A paint robot's left shoulder motor stands out from its turning body and needs a cover that keeps clean air in. Positions are from the floor, the turning axis and the body's middle plane.
- Closes on a flat iron face 204 mm left of the middle. Outline: front edge 352 ahead, lower edge 250 up, rear edge 262 behind; top arc of radius 268 centred 6 ahead, 576 up; front ledge sloping up from 569 (344 ahead) to 613 (282 ahead).
- M8 threads in that face: 300 ahead, 412 up; and behind the axis 212/360, 212/590, 165/725. M8 screws also arrive through it at 71 ahead, 817 up and 222 ahead, 701 up.
- Clears a motor, axis 630 up: 176 mm square as far as 256 left, then an octagon 172 mm across to 350, round 160 mm to 385 and round 110 mm to 405. Its terminal box reaches 116 mm behind its axis as far as 346 left.
- Holds 15 mbar; the 3 mm foam seal works at 2 mm.
- Stays above 195 mm and within 500 mm of the turning axis. Fixed end stops rise to 245 mm, out to 300 mm from that axis, and the cover passes over them.
- 300 a year.

Only the motor needs the full depth, so the cover is a shallow shell 316 mm out from the middle with a bulge to 418. With a 6 mm wall that leaves 7 mm beyond the motor's end. The bulge's foot drops to 210 mm, still above the limit, and begins 338 mm out, beyond the end stops.

The double-curved shape suits A356, sand cast over one core. The rim is machined in two steps. An inner land 6 mm wide meets the iron metal to metal. The bosses of all six screws are faced level with it and take the screws' force. Round the land runs a rebate 8 mm wide and 2 mm deep, so the foam is always squeezed by the same third.

At 15 mbar the air pushes on about 0.3 m² with 450 N, or 75 N for each of six screws. Four long screws sit in wells from outside, with their heads 300 mm from the middle; two more enter threads in the rim from behind. A shallow dimple surrounds the front screw.

The part in CadQuery (millimetres):

```python
"""Left dome."""

import math
import cadquery as cq

DRAFT, STOCK = 1.2, 2.5
GASKET = 2
SLOPE = math.tan(math.radians(DRAFT))
THREAD, THREAD_PITCH, TAP_DRILL = 8, 1.25, 6.8
CHEEK_OUT = 204
TURRET_BOTTOM, TURRET_FRONT, LEDGE_Z, LEDGE_BACK = 250, -352, 563, (-292, 628)
DOME_Y, DOME_Z, DOME_R, DOME_X, DOME_EDGE, DOME_WALL = -6, 576, 268, 316, 32, 6
BULGE_X, BULGE_BOTTOM, BULGE_STEP, BULGE_EDGE = 418, 210, 338, 20
BULGE_ROOT, BULGE_FACE = (610, 158), (598, 136)  # height of the arch's centre, its radius
DOME_RIM = CHEEK_OUT + GASKET
DOME_SCREWS = [(-300, 412), (212, 360), (212, 590), (165, 725)]
DOME_DIMPLE = (48, 6)  # round the front screw
RIM_SCREWS, DOME_FLANGE, DOME_SEAL = [(-71, 817), (-222, 701)], 14, 8  # screws from behind the iron face; widths of rim and gasket


def right(x):
    """The workplane across the dome at x, with y and z as its axes."""
    return cq.Workplane("YZ", origin=(x, 0, 0))


def polar(r, angle):
    return r * math.cos(math.radians(angle)), r * math.sin(math.radians(angle))


def belt(work, circles, inset=0):
    """A line laid anticlockwise round circles (x, y, r); a negative r is a hollow corner."""
    circles = [(x, y, r - inset) for x, y, r in circles]
    normals = []
    for (ax, ay, ra), (bx, by, rb) in zip(circles, circles[1:] + circles[:1]):
        length = math.hypot(bx - ax, by - ay)
        normals.append(math.degrees(math.atan2(by - ay, bx - ax) - math.acos((ra - rb) / length)))
    for k, (x, y, r) in enumerate(circles):
        first, last = normals[k - 1], normals[k]
        sweep = (last - first) % 360 - (360 if r < 0 else 0)
        offsets = [polar(r, first + sweep * t) for t in (0, 0.5, 1)]
        start, middle, end = [(x + dx, y + dy) for dx, dy in offsets]
        work = work.lineTo(*start) if k else work.moveTo(*start)
        work = work.threePointArc(middle, end)
    return work.close()


def boss(x, spot, r, height, slope=SLOPE, direction=1):
    """A round boss with draft."""
    return cq.Solid.makeCone(r, r - height * slope, height, cq.Vector(x, *spot), cq.Vector(direction, 0, 0))


def turret_outline(front, bottom, corner=12):
    """The turret's side: a ledge in front of an arch."""
    return [
        (front + corner, bottom + corner, corner),
        (DOME_Y + DOME_R - corner, bottom + corner, corner),
        (DOME_Y, DOME_Z, DOME_R),
        (*LEDGE_BACK, -18),
        (front + corner, LEDGE_Z - corner / 2, corner),
    ]


DOME_OUTLINE = turret_outline(TURRET_FRONT, TURRET_BOTTOM, 18)


def dome_body(wall=0):
    """The right dome, or with a wall the room inside it."""
    def arch(z, r):
        return [(40 - r, 140, 40), (r - 40, 140, 40), (0, z, r)]

    rim = CHEEK_OUT - STOCK - wall
    root = belt(right(rim), turret_outline(TURRET_FRONT - 1, 0, 16), wall)
    top = belt(root.workplane(offset=DOME_X - wall - rim), turret_outline(TURRET_FRONT + 6, 0, 50), wall + 7)
    dome = top.loft(ruled=True).faces(">X").edges().fillet(DOME_EDGE - wall)

    root = belt(right(DOME_X - wall), arch(*BULGE_ROOT), wall)
    bulge = belt(root.workplane(offset=BULGE_X - DOME_X), arch(*BULGE_FACE), wall).loft(ruled=True)
    dome = dome.union(bulge).faces(">X").edges().fillet(BULGE_EDGE - wall)
    shoulder = next(f for f in dome.faces().vals() if f.innerWires())
    dome = dome.newObject(shoulder.innerWires()[0].Edges()).fillet(14 + wall)

    low, drop, step = TURRET_BOTTOM + wall, BULGE_BOTTOM + wall, BULGE_STEP + wall
    below = (
        cq.Workplane("XZ")
        .polyline([(180, -50), (430, -50), (430, drop + 2), (step, drop), (step, low + 3), (180, low - 0.5)])
        .close()
        .extrude(500, both=True)
    )
    dome = dome.cut(below)

    if wall:
        for spot in DOME_SCREWS:
            dome = dome.cut(boss(DOME_X, spot, 15, DOME_X - rim, 3 * SLOPE, -1))
        dome = dome.cut(boss(DOME_X, DOME_SCREWS[0], DOME_DIMPLE[0] / 2 + wall, DOME_DIMPLE[1] + wall, 3 * SLOPE, -1))
        flange = belt(belt(right(rim), DOME_OUTLINE, -10), DOME_OUTLINE, DOME_FLANGE).extrude(DOME_RIM + 4 - rim)
        dome = dome.cut(flange)
        for spot in RIM_SCREWS:
            dome = dome.cut(boss(rim, spot, 15, CHEEK_OUT + 28 - rim))
    return dome


def holes(x, points, d, length):
    """Round cutters that start at x and run along it."""
    return right(x).pushPoints(points).circle(d / 2).extrude(length)


def rebate(inset, length):
    """All round the outside of a land on the iron face."""
    around = right(CHEEK_OUT).moveTo(0, LEDGE_Z - 12).circle(1000)
    return belt(around, DOME_OUTLINE, inset).extrude(length)


DOME_SEAT = DOME_X - 16


def make_right_dome():
    """The rim is drawn metal to metal onto the iron face; the gasket lies in a rebate round it."""
    thread = 19
    return (
        dome_body()
        .cut(dome_body(DOME_WALL))
        # dimple
        .cut(holes(DOME_X + 1, DOME_SCREWS[:1], DOME_DIMPLE[0], -DOME_DIMPLE[1] - 1))
        # screw wells
        .cut(holes(DOME_SEAT, DOME_SCREWS, 22, 18))
        # screw holes
        .cut(holes(DOME_SEAT, DOME_SCREWS, 10, -(DOME_SEAT - CHEEK_OUT + 3)))
        # rim
        .cut(rebate(DOME_FLANGE + 1, -3))
        # gasket seat
        .cut(rebate(DOME_SEAL, GASKET))
        # screw bosses
        .cut(holes(CHEEK_OUT, DOME_SCREWS + RIM_SCREWS, 32, -3))
        # rim screws
        .cut(holes(CHEEK_OUT, RIM_SCREWS, TAP_DRILL, thread + 3 * THREAD_PITCH))
        .cut(holes(CHEEK_OUT, RIM_SCREWS, THREAD, thread))
    )


result = make_right_dome().mirror("YZ")
```
